- Closes the swivelling wheel turret of a sweeping robot from below, keeps the axle in and keeps hair out.
- Datum: the turret's vertical axis; x along the axle, heights from the floor.
- Axle: at 14 mm, 3.5 mm thick on the -x side and 3 mm on the +x side. It carries a gear 14 mm across, between x = 4.3 and 10.5.
- Wheels: 28 mm across, 6 mm wide, centred at x = ±17. One rocks by up to 1.3 mm at its tread. Their hubs, 8 mm across on the -x side and 6.5 mm on the +x side, end 0.3 mm from the turret body's box.
- Turret body: a box, 24.8 × 19.2 mm with 1.6 mm walls, open downwards at 14 mm. Two screw bosses, 5.6 mm across, reach 1 mm lower at (1, ±12). They take 2.6 × 8 mm tapping screws with 4.9 mm heads.
- Robot's base: a round opening, 57.4 mm, from 5 mm up. The cap turns in it endlessly.
- Keep at least 3 mm above the floor.
- The floor's push goes into the body; the cap only carries the axle when the robot is lifted.
- 200,000 a year.

The load is slight, so plain ABS will do; the shape has to do the sealing. A 54 mm disc at 4 mm above the floor leaves a gap of 1.7 mm to the opening. Its lip rises 4.5 mm, so a hair at the disc's edge has to climb a narrow ring before it gets further.

Each wheel passes through a slot of 9.6 × 24.4 mm. At the top of the disc's floor the wheel is 22.4 mm long, which leaves 1 mm at each end. Sideways there are 1.6 mm inside and 2 mm outside, enough for the rocking wheel. These gaps are open, so hair can still come up beside the wheels and wind round the axle between wheel and box. There the cap fails to keep hair out. Its box needs a half collar under the axle on each side, and the turret body a matching one above. At 1.2 mm long and 0.8 mm clear of the hub, they reach 0.9 mm over the hub's end and cover the bare axle, and still pass the wheels by 0.4 mm in assembly. A trial with hair must then show whether that is enough. To clear hair that has wound up, the cap comes off with its two screws.

In the middle a box rises to the axle's height and meets the turret body. Its side walls hold the lower halves of the bearings, 3.7 and 3.2 mm, and its floor clears the gear by 1.4 mm.

The body's bosses drop 1 mm into the cap and locate it. As they stand 1 mm off centre, it fits one way only. The screw heads sit in deep wells, out of reach of the floor.

The part in build123d (millimetres):

```python
"""Turret cap."""

from build123d import *

WALL = 1.6
BLEND = 0.7
DRAFT, RIB_DRAFT = 1, 0.6  # degrees
BOSS_D = 5.6
SCREW_HOLE_D = 2.9
RUN = 0.2
WHEEL_D = 28
WHEEL_W = 6
TRACK = 34
ROCK_ROOM = 2
AXLE_Z = WHEEL_D / 2
SHAFT_D = 3
SHOULDER = 0.25  # height of the step between the axle's two thicknesses
AXLE_D = SHAFT_D + 2 * SHOULDER
BOX_W = 24.8
BOX_L = 19.2
CAP_D, CAP_Z, CAP_LIP, CAP_SCREWS, SPIGOT = 54, 4, 4.5, [(1, -12), (1, 12)], 1  # the screws stand off centre, so the cap fits one way
MIDDLE, SIDES = [(0, 0)], (-1, 1)
CUT = Mode.SUBTRACT


def drafted(plan, z0, z1, mode=Mode.ADD, taper=DRAFT, blend=0):
    """Extrudes a plan from height z0 up or down to z1; it has its size at z0 and narrows from there. blend rounds its edges at z1."""
    with BuildPart(mode=Mode.PRIVATE) as feature:
        extrude(plan, amount=abs(z1 - z0), taper=taper)
        if blend:
            fillet(feature.faces().group_by(Axis.Z)[-1].edges(), blend)
    prism = feature.part
    add((prism if z1 > z0 else prism.mirror(Plane.XY)).moved(Pos(Z=z0)), mode=mode)


def rounds(d, spots, z0, z1, mode=Mode.ADD, taper=DRAFT, blend=0):
    """Round posts or holes."""
    with BuildSketch() as plan:
        with Locations(*spots):
            Circle(d / 2)
    drafted(plan.sketch, z0, z1, mode, taper, blend)


def blocks(w, l, spots, z0, z1, mode=Mode.ADD, taper=DRAFT, r=0, turn=0, blend=0):
    """Ribs, boxes or pockets, w along x and l along y, with corners of radius r."""
    with BuildSketch() as plan:
        with Locations(*spots):
            RectangleRounded(w, l, r, rotation=turn) if r else Rectangle(w, l, rotation=turn)
    drafted(plan.sketch, z0, z1, mode, taper, blend)


def axle_bearing():
    for side, d in zip(SIDES, (AXLE_D, SHAFT_D)):
        with Locations((side * BOX_W / 2, 0, AXLE_Z)):
            Cylinder((d + RUN) / 2, BOX_W / 2, rotation=(0, 90, 0), mode=CUT)


floor_z, seat_z = CAP_Z + WALL, AXLE_Z - SPIGOT - WALL
with BuildPart() as cap:
    rounds(CAP_D, MIDDLE, CAP_Z, CAP_Z + CAP_LIP)
    fillet(cap.edges().group_by(Axis.Z)[0], 1)
    rounds(CAP_D - 2 * WALL, MIDDLE, CAP_Z + CAP_LIP, floor_z, CUT, blend=BLEND)
    blocks(BOX_W, BOX_L + 0.2, MIDDLE, floor_z, AXLE_Z, taper=RIB_DRAFT, r=2.6)
    blocks(BOX_W - 2 * WALL, BOX_L - 2 * WALL, MIDDLE, AXLE_Z, floor_z, CUT, RIB_DRAFT, r=1, blend=BLEND)
    rounds(BOSS_D + 3.2, CAP_SCREWS, floor_z, AXLE_Z)
    rounds(BOSS_D + 0.4, CAP_SCREWS, CAP_Z, seat_z, CUT)
    rounds(BOSS_D + 0.2, CAP_SCREWS, AXLE_Z, AXLE_Z - SPIGOT, CUT, 3)
    rounds(SCREW_HOLE_D, CAP_SCREWS, seat_z, AXLE_Z, CUT, 0)
    slot_w = (TRACK + WHEEL_W - BOX_W) / 2 + ROCK_ROOM
    blocks(slot_w, WHEEL_D - 3.6, [(s * (BOX_W + slot_w) / 2, 0) for s in SIDES], CAP_Z, floor_z, CUT, 0, r=1.5)
    axle_bearing()

result = cap.part
```
